A printed rating film, 0.25 mm thick, lies on the front of a circuit breaker and needs a clear cover that an electrician can lift off and refit. With x from the centreline, y from the case's load end and z from the panel, the seat is 2 deep below the face at z 80. It is 72.8 wide from y 26.9 to 37.1 and 67.8 wide from there to y 41.2. Six keys, 4.8 wide, stand in by 1 mm from the long edges at x 0 and ±20. A sealing post of 4 × 2.4 rises through it at x 32.4, y 31. For holding, the case has a slot at each end, y 37 to 40.4, whose outer wall is at x 34.0 and ends in an undercut at z 72. The breaker must not feed a flame. Yearly need is 100,000, preferably from a mould without slides.

Flame-retardant clear polycarbonate, injection moulded through an edge gate, gives the view and the spring for clips. The pane is 2 thick with 0.1 of play all round. A recess of 0.4 underneath leaves a rim for the pane to sit on and clears the 0.25 film.

One clip at each end drops to the undercut. Its barb reaches x 34.3, so it bends 0.3 on the way in. With an arm about 1.3 thick and 6 long, the strain is 1.5 × 1.3 × 0.33 / 6² = 1.8%, which polycarbonate takes repeatedly.

The wide part of the pane stops at y 37, just short of the clips. Nothing lies above the barbs, so the mould's upper half reaches down to them and no slide is needed. The barbs have square shoulders, so lifting the pane off means bowing its middle by about 0.8; that is to be tested.

CAD program (CadQuery, mm):

```python
"""Window."""

import math

import cadquery as cq

DRAFT, PLAY = 0.6, 0.1
WIDTH = 76
DECK = 67
BROW = 80
NOSE_Y = 42.5
PANE_W, PANE_EAR_W, PANE_Y, PANE_EAR_Y, PANE_T = 67.6, 72.6, (27, 41.1), 37, 2
PANE_KEYS, CLIP_Y, CLIP_Z, SEAL = (-20, 0, 20), (37.2, 40.2), 72, (32.4, 31)


def pane(grow, z, thickness):
    """The pane's outline, grown all round and extruded up from z."""
    body = cq.Workplane("XY")
    for width, top in ((PANE_W, PANE_Y[1]), (PANE_EAR_W, PANE_EAR_Y)):
        body = body.union(
            cq.Workplane("XY", origin=(0, (PANE_Y[0] + top) / 2, z))
            .rect(width + 2 * grow, top - PANE_Y[0] + 2 * grow)
            .extrude(thickness)
        )
    return body


keys = (
    cq.Workplane("XY", origin=(0, 0, BROW - PANE_T))
    .pushPoints([(x, y) for x in PANE_KEYS for y in PANE_Y])
    .rect(5.2, 2.2)
    .extrude(PANE_T)
)
seal = (
    cq.Workplane("XY", origin=(SEAL[0], SEAL[1], BROW - PANE_T))
    .rect(4.4, 2.8)
    .extrude(PANE_T)
    .edges("|Z")
    .fillet(0.6)
)
window = (
    pane(0, BROW - PANE_T, PANE_T)
    .cut(keys)
    .cut(seal)
    .cut(pane(-1.5, BROW - PANE_T, 0.4))
)

# finger lug
lug_y = (SEAL[1] + 1.8, PANE_EAR_Y - 0.2)
lug = (
    cq.Workplane("XY", origin=(SEAL[0] - 0.2, sum(lug_y) / 2, BROW))
    .rect(3, lug_y[1] - lug_y[0])
    .extrude(1, taper=DRAFT)
)

# clips
x = PANE_W / 2
clip = (
    cq.Workplane("XZ")
    .polyline([
        (x - PLAY, BROW - 1), (x - 1.3, BROW - 1), (x - 1.1, CLIP_Z - 2), (x - PLAY, CLIP_Z - 2),
        (x + 0.5, CLIP_Z - 0.6), (x + 0.5, CLIP_Z - PLAY), (x + PLAY, CLIP_Z - PLAY), (x, BROW - PANE_T),
    ])
    .close()
    .extrude(-NOSE_Y)
)
narrowing = (BROW - 1 - DECK) * math.tan(math.radians(DRAFT))
clip_sides = (
    cq.Workplane("YZ")
    .polyline([
        (CLIP_Y[0], BROW - 1), (CLIP_Y[1], BROW - 1),
        (CLIP_Y[1] - narrowing, DECK), (CLIP_Y[0] + narrowing, DECK),
    ])
    .close()
    .extrude(WIDTH / 2, both=True)
)
clip = clip.intersect(clip_sides)

result = window.union(lug).union(clip).union(clip.mirror("YZ"))
```
